A pull link between a servo's crank and a swinging motor mount, which it holds shut and lets go.

- Datum: axis of the mount's pin, which is 4.2 mm thick and leaves 2 mm along it for the link.
- The servo's axis is 24.6 mm away. Its crank pin, a shoulder screw 2.5 mm thick with a 1.8 mm shoulder, runs at 5.5 mm radius.
- Shut, the crank points away from the mount, 8° past dead centre, and rests on a stop.
- The crank then opens by 150°, back across dead centre.
- A screw head 3.8 mm across sits on the servo's axis, at the link's own level.
- Pull: 16 N, in tension whichever way the motor is loaded. With the motor unloaded, the crank pushes the mount open through the link.
- Dry and dusty; 18 a year.

With the crank shut, the two pins are 30.1 mm apart, and the straight line between them runs through the servo's screw head. The link therefore bows round the head on a 5 mm radius, toward the side to which the crank opens. At 4 mm wide, it clears the head by 1.1 mm, and the crank pin's eye clears it by 1.0 mm.

The bow turns the pull into bending: 16 N x 5.6 mm on a section of 4 x 1.5 mm would give 22 MPa in a straight strip. So tight a bow raises that to 31 MPa at its inner edge, and the tension adds 3 MPa. Aluminium 5052-H32 carries that many times over and keeps the crank light to swing.

A flat shape is laser-cut from 1.5 mm sheet, which leaves 0.3 mm of play under the shoulder screw. The laser's edge isn't good enough for a bearing. Both eyes are drilled in one jig, which sets their distance, and the crank pin's is reamed to 2.53 mm. The mount's eye is 4.3 mm.

The part in CadQuery (millimetres):

```python
"""Release link."""

from math import asin, atan2, cos, degrees, hypot, radians, sin
import cadquery as cq

BAR_AT = (12, 71.5)
SERVO_AT = (31.5, 56.5)
CRANK_R = 5.5
PAST_CENTRE = 8
CRANK_PIN_D = 2.5
RELEASE_LINK_T = 1.5
RELEASE_LINK_W = 4
BOW_R = 5  # shut, the link bows round the head of the horn's screw


def polar(r, angle, centre=(0, 0)):
    return centre[0] + r * cos(radians(angle)), centre[1] + r * sin(radians(angle))


CRANK_ANGLE = degrees(atan2(SERVO_AT[1] - BAR_AT[1], SERVO_AT[0] - BAR_AT[0])) - PAST_CENTRE  # shut: the link's pull holds the horn on its stop
CRANK_PIN_AT = polar(CRANK_R, CRANK_ANGLE, SERVO_AT)
RELEASE_LINK_L = hypot(CRANK_PIN_AT[0] - BAR_AT[0], CRANK_PIN_AT[1] - BAR_AT[1])
RELEASE_LINK_ANGLE = degrees(atan2(CRANK_PIN_AT[1] - BAR_AT[1], CRANK_PIN_AT[0] - BAR_AT[0]))


def release_link_outline():
    """From the eye for the mount's pin, at the origin, to the crank pin's on +x; the bow stays on the side to which the crank opens."""
    to_pin = CRANK_ANGLE - RELEASE_LINK_ANGLE
    screw = polar(-CRANK_R, to_pin, (RELEASE_LINK_L, 0))
    to_tangent = degrees(atan2(screw[1], screw[0]) + asin(BOW_R / hypot(*screw))) + 90
    to_middle = (to_pin + to_tangent) / 2
    inner = BOW_R - RELEASE_LINK_W / 2
    outer = BOW_R + RELEASE_LINK_W / 2
    return (
        cq.Workplane("XY")
        .moveTo(*polar(outer, to_pin, screw))
        .threePointArc(polar(outer, to_middle, screw), polar(outer, to_tangent, screw))
        .lineTo(*polar(RELEASE_LINK_W / 2, to_tangent))
        .lineTo(*polar(-RELEASE_LINK_W / 2, to_tangent))
        .lineTo(*polar(inner, to_tangent, screw))
        .threePointArc(polar(inner, to_middle, screw), polar(inner, to_pin, screw))
        .close()
    )


RELEASE_LINK_HOLES = [((0, 0), 4.3), ((RELEASE_LINK_L, 0), CRANK_PIN_D + 0.03)]

link = (
    release_link_outline()
    .extrude(RELEASE_LINK_T)
    .union(cq.Workplane("XY").circle(3.7).extrude(RELEASE_LINK_T))
    .union(cq.Workplane("XY").moveTo(RELEASE_LINK_L, 0).circle(2.6).extrude(RELEASE_LINK_T))
)
for at, d in RELEASE_LINK_HOLES:
    link = link.cut(cq.Workplane("XY").moveTo(*at).circle(d / 2).extrude(RELEASE_LINK_T))

result = link
```
